Job: hold a hollow gear unit inside the side wall of a robot's forearm, where it turns the wrist.

Datum is the face on which the gear's flange seats, z = 0, positive toward the forearm's wall.

The gear's flange is Ø74, with eight screw holes for M3 on Ø64. Its body, Ø54, extends to z = 26 and must be centred. The forearm offers a Ø129 bore ending in a flat seat at z = 27. M5 screws come through that seat on Ø108, at ±22.5°, ±67.5° and ±112.5°, and reach 6 mm past it.

Between the two a drum turns with the gear's output. Its bore is Ø112 at the narrowest and its rim ends at z = 19; nothing fixed may touch it.

Peak torque is 28 N m. The carrier also takes the weight of the hand. Quantity: 60 a year.

The gear sits deep inside the drum while the forearm's seat is outside it, so the carrier takes the form of a hat: a tube that reaches in and a rim that bolts on.

The tube is Ø72 outside and Ø54 inside, well clear of the drum's Ø112. Its 9 mm wall takes the M3 threads, 7 mm deep, with at least 2.5 mm of metal beside them. The rim is Ø128.92 and 7 mm thick, from z = 20 to 27, which leaves 1 mm to the turning drum. Six M5 threads go right through it. Inside Ø96 the outer face is recessed by 3 mm.

I turn it from 6061. The gear's seat and the rim's outer face are cut parallel, because any error between them would tilt the wrist's axis. Screw loads are small: 28 N m is 109 N at each gear screw and 86 N at each rim screw.

The part in FreeCAD (millimetres):

```python
"""Wrist gear carrier. Here z = 0 is the middle of the wrist: the gear's seat lies at z = 8, and every height is 8 more than from the brief's datum."""

import math
import FreeCAD as App
import Part
from FreeCAD import Vector

PITCH = {3: 0.5, 4: 0.7, 5: 0.8, 6: 1}  # ISO 261 coarse


def tapped(z, at, m, depth, through=False):
    """Cutters for like tapped holes that go up from a face at height z."""
    cutters = []
    for x, y in at:
        cutter = Part.makeCylinder(m / 2, depth, Vector(x, y, z))
        if not through:
            core = Part.makeCylinder((m - PITCH[m]) / 2, depth + 3 * PITCH[m], Vector(x, y, z))
            cutter = cutter.fuse(core)
        cutters.append(cutter)
    return cutters


def polar(r, angle):
    return r * math.cos(math.radians(angle)), r * math.sin(math.radians(angle))


def circle_of(d, count):
    return [polar(d / 2, 360 * k / count) for k in range(count)]


def flipped(points):
    return [(x, -y) for x, y in points]


def both(*points):
    return [*points, *flipped(points)[::-1]]


def profile(*steps):
    """Half section of a turned piece in the XZ plane, from (diameter, z) or (diameter, z, chamfer)."""
    points = [Vector(s[0] / 2, 0, s[1]) for s in steps]
    out = []
    for k, (step, p) in enumerate(zip(steps, points)):
        beside = (points[k - 1], points[(k + 1) % len(points)])
        out += [p + (q - p).normalize() * step[2] for q in beside] if len(step) > 2 else [p]
    return out


class Gear:
    """Hollow strain wave unit with its own crossed roller bearing; the flange seats on z = 0, the output looks up."""

    def __init__(self, flange_d, circle, bolts, bolt_m, body_d, out_z, length):
        self.flange_d = flange_d
        self.circle = circle
        self.bolts = bolts
        self.bolt_m = bolt_m
        self.body_d = body_d
        self.out_z = out_z
        self.length = length

    @property
    def in_z(self):
        return self.out_z + 1 - self.length


WRIST_GEAR = Gear(flange_d=74, circle=64, bolts=8, bolt_m=3, body_d=54, out_z=19, length=52.5)
SLIP = 0.04
DISC_INNER = 28
DISC_CIRCLE = 108
DISC_SCREWS = both(*[polar(DISC_CIRCLE / 2, 22.5 + 45 * k) for k in range(3)])
CARRIER_D = 129
CARRIER_T = 7
CARRIER_SEAT = DISC_INNER + CARRIER_T
WRIST_MOTOR_Z = 47.5
PULLEY_GAP = 1
WRIST_PULLEY_Z = 8
WRIST_SEAT = WRIST_MOTOR_Z + PULLEY_GAP - WRIST_PULLEY_Z + WRIST_GEAR.in_z
GEAR_CARRIER = profile((WRIST_GEAR.body_d, WRIST_SEAT, 0.5), (WRIST_GEAR.flange_d - 2, WRIST_SEAT, 0.5), (WRIST_GEAR.flange_d - 2, DISC_INNER),
                       (CARRIER_D - 2 * SLIP, DISC_INNER, 0.3), (CARRIER_D - 2 * SLIP, CARRIER_SEAT, 0.5), (96, CARRIER_SEAT, 0.3), (96, CARRIER_SEAT - 3),
                       (WRIST_GEAR.body_d, CARRIER_SEAT - 3))
GEAR_CARRIER_HOLES = {
    "gear": tapped(WRIST_SEAT, circle_of(WRIST_GEAR.circle, WRIST_GEAR.bolts), WRIST_GEAR.bolt_m, 7),
    "disc": tapped(DISC_INNER, DISC_SCREWS, 5, CARRIER_T, True),
}

section = Part.Face(Part.makePolygon(GEAR_CARRIER + GEAR_CARRIER[:1]))
piece = Part.makeSolid(section.revolve(Vector(0, 0, 0), Vector(0, 0, 1), 360))
for holes in GEAR_CARRIER_HOLES.values():
    piece = piece.cut(holes)

result = piece
Part.show(result)
```
